Bearing wanted for a swinging arm that carries a 0.3 kg gearmotor. The arm turns on a fixed steel post, 9.94 mm across, between two frame plates 26 mm apart.

Taking the front plate's inner face as zero, the arm is a 6 mm aluminium plate from 16 to 22 mm, with a 13 mm bore, chamfered 0.4 mm at the front. The gear force acts at 11 mm, and the post takes about 200 N across. The motor hangs out behind, well past the rear plate, so the arm mustn't tilt. It swings only 5.8°, each time the servo is engaged or released, and the post is greased. The plates also have to keep the arm in place along the post, with a few tenths of play.

A gear passes 8.7 mm from the post's axis. 500 are needed each year.

To stop the arm tilting I use nearly the whole post: the bush is 25.7 mm long and leaves 0.3 mm of end play between the plates. The gear force at 11 mm then falls between its ends, and the pressure is only 200 / (10 × 25.7) = 0.8 MPa.

Phosphor bronze suits slow, greased swings on steel. Seat and bore are turned in one chucking, so they're concentric, and the parted end is faced to length.

In front of the arm the bush is 15 mm across, which leaves 1.2 mm to the gear. The step down to the seat stops against the arm's front face and sets its place along the post. The bore's chamfer opens to 13.8 mm, so the step bears on a ring 0.6 mm wide. With a bush 14 mm across, the ring would be only 0.1 mm wide, which a broken edge takes away. The seat is 13.05 mm, a press fit of 0.05 in the aluminium. Pressing closes the 10 mm bore by about 0.02, which leaves 0.04 mm of play on the post. Chamfers at the rear end lead bush and post in.

CAD program (CadQuery, mm):

```python
"""Pivot bush."""

import cadquery as cq

LEAD_IN = 0.4  # chamfer of bores and shaft ends
ARM_X = 16
BUSH_D, BUSH_SEAT_D = 15, 13  # the step bears on the arm outside its bore's chamfer, 13.8 across
BUSH_END_PLAY = 0.3
BUSH_PRESS = 0.05
POST_L = 26
PIVOT_D = 10  # the bush's bore, before pressing
BUSH_FRONT, BUSH_BACK = BUSH_END_PLAY / 2 - ARM_X, POST_L - BUSH_END_PLAY / 2 - ARM_X  # from the arm's face

seat = BUSH_SEAT_D + BUSH_PRESS

bush = (
    cq.Workplane("XY")
    .circle(BUSH_D / 2)
    .extrude(BUSH_FRONT)
    .faces(">Z")
    .workplane()
    .circle(seat / 2)
    .extrude(BUSH_BACK)
    .faces(">Z")
    .workplane()
    .hole(PIVOT_D)
    .faces(">Z")
    .edges()
    .chamfer(LEAD_IN)
)

result = bush
```
